- **Job:** piston rod of a boom lift cylinder on a rock breaker; 80 a year.
- **Load:** 203 kN of push at 2,667 mm between the cylinder's pins, 107 kN of pull, and hammer shocks.
- **Piston end:** the piston has a socket 55 in diameter and 20 deep, and is held by an M24 bolt along the axis. A 53 x 4 O-ring in the socket's wall, 7 to 12.4 from its floor, seals on the rod.
- **Cushion sleeve:** it lies next to the piston, 32 long, with a bore of 56 and 73.8 outside. It must float 0.4 lengthwise, and the rod has to stop it.
- **Eye end:** a steel eye with a neck of 70 is welded on, centred by a peg 24.9 in diameter and 15 long. The neck is bevelled at 45 degrees, 14 deep, for the weld, so the rod's end stays square.
- **Length:** 1,267 from the socket's floor to the eye's neck.
- **Gland:** its seals come in stock inch sizes and are pushed on from the piston end.
- **Surroundings:** stone dust and rain on the bare rod.

Buckling sets the diameter. At 2¾ inch, 69.85 mm, a rod over the whole 2,667 would buckle at 340 kN, 1.7 times the load. At 2½ inch the factor is only 1.1, and 3 inch wouldn't pass where the 73.8 sleeve goes.

I use drawn C45 bar, which hardens well by induction. The stem is turned to 54.95 over 52.4: 20 for the socket, 32 for the sleeve and 0.4 for its float. Push goes through the stem's end face, so the sleeve is never squeezed. The M24 thread is 46 deep.

Stem end and shoulder each have a cone of 2.7 on the diameter over 5 long. The first leads the stem through the socket's O-ring, and the second lets the gland's seals slide on uncut. The far end has a 25 hole, 17 deep, for the eye's peg.

Hardening stops short of both ends, so the eye is welded to soft steel. C45 still turns hard beside a weld that cools fast, and can crack there, so this end is preheated to 200 to 300 °C and cools slowly under cover. The rod is ground to 69.77, and hard chromed after the eye is welded on.

CAD program (build123d, mm):

```python
"""Lift rod."""

import math
from collections import namedtuple
from functools import cache
from build123d import *

INCH = 25.4
BIG, SMALL = 70, 60  # pins
Ram = namedtuple("Ram", "bore tube wall rod ring pin closed stroke port_turn band")
LIFT = Ram(4 * INCH, 120.65, 9.525, 69.85, 152.4, BIG, 1612, 1055, 180, 540)
CROWD = Ram(35 / 8 * INCH, 133.35, 11.112, 76.2, 165.1, BIG, 1710, 1085, 40, 440)
TILT = Ram(3.5 * INCH, 107.95, 9.525, 60.325, 139.7, SMALL, 1400, 850, 50, 620)
BASE_L = 165
BASE_SPIGOT = 10
PISTON_L = 60
ROD_SOCKET = 20
ROD_STEM, ROD_STEM_PLAY = {LIFT: 55, CROWD: 60, TILT: 50}, 0.05
CUSHION_L = 32
CUSHION_LIFT = 0.4
ROD_GROUND = 0.08
ROD_LEAD = (2.7, 5)
ROD_NECK = {BIG: 130, SMALL: 115}
EYE_PEG = (25, 15)
Drilled = namedtuple("Drilled", "at along d depth tap thread pitch", defaults=(0, 0, 0))
COARSE = {4: 0.7, 8: 1.25, 10: 1.5, 12: 1.75, 16: 2, 20: 2.5, 24: 3}
UP, DOWN = (0, 0, 1), (0, 0, -1)


def tapped(at, along, m, thread, pitch=0, depth=0):
    step = pitch or COARSE[m]
    return Drilled(at, along, round(m - step + 0.01, 1), depth or math.ceil(thread + 2 * step), m, thread, pitch)


def drill(holes):
    """Yields the cutters for holes, in place; each ends in the drill's point."""
    for hole in holes:
        r, full = hole.d / 2, max(hole.tap, hole.d) / 2
        half = [(0, 0), (full, 0), *([(full, hole.thread), (r, hole.thread)] if hole.tap else []), (r, hole.depth), (0, hole.depth + 0.6 * r)]
        cutter = Solid.revolve(Face(Wire.make_polygon([(x, 0, z) for x, z in half])), 360, Axis.Z)
        yield Plane(hole.at, z_dir=hole.along) * cutter


def sink(holes):
    if holes:
        add(list(drill(holes)), mode=Mode.SUBTRACT)


def half_section(outside, inside=()):
    """Half the section of a round piece from rows (diameter, z); a third number is the radius of an arc up to that row, negative if hollow."""
    low, high = outside[0][1], outside[-1][1]
    core = list(inside) or [(0, low), (0, high)]
    rows = [*outside, *([(0, high)] if core[-1][1] != high else []), *core[::-1], *([(0, low)] if core[0][1] != low else [])]
    lines = []
    for a, b in zip(rows, rows[1:] + rows[:1]):
        start, end = Vector(a[0] / 2, 0, a[1]), Vector(b[0] / 2, 0, b[1])
        if len(b) > 2:
            chord = end - start
            bulge = b[2] - math.copysign(math.sqrt(b[2] ** 2 - chord.length**2 / 4), b[2])
            lines.append(Edge.make_three_point_arc(start, (start + end) / 2 + Vector(chord.Z, 0, -chord.X).normalized() * bulge, end))
        elif start != end:
            lines.append(Edge.make_line(start, end))
    return Face(Wire(lines))


def turned(outside, inside=(), holes=()):
    with BuildPart() as part:
        revolve(half_section(outside, inside), Axis.Z)
        sink(holes)
    return part.part


def rod_length(ram):
    return ram.closed - ROD_NECK[ram.pin] - (BASE_L + BASE_SPIGOT + PISTON_L - ROD_SOCKET)


def rod_holes(ram):
    return [tapped((0, 0, 0), UP, 24, 46), Drilled((0, 0, rod_length(ram)), DOWN, EYE_PEG[0], EYE_PEG[1] + 2)]


def piston_rod_rows(ram):
    """The stem at z = 0 takes cushion sleeve and piston; the gland goes on first, over the lead at the shoulder."""
    d, stem, shoulder, (less, lead) = ram.rod - ROD_GROUND, ROD_STEM[ram] - ROD_STEM_PLAY, ROD_SOCKET + CUSHION_L + CUSHION_LIFT, ROD_LEAD
    return [(stem - less, 0), (stem, lead), (stem, shoulder), (d - less, shoulder), (d, shoulder + lead), (d, rod_length(ram))]


def rod(ram):
    return turned(piston_rod_rows(ram), (), rod_holes(ram))


@cache
def make_lift_rod():
    return rod(LIFT)


result = make_lift_rod()
```
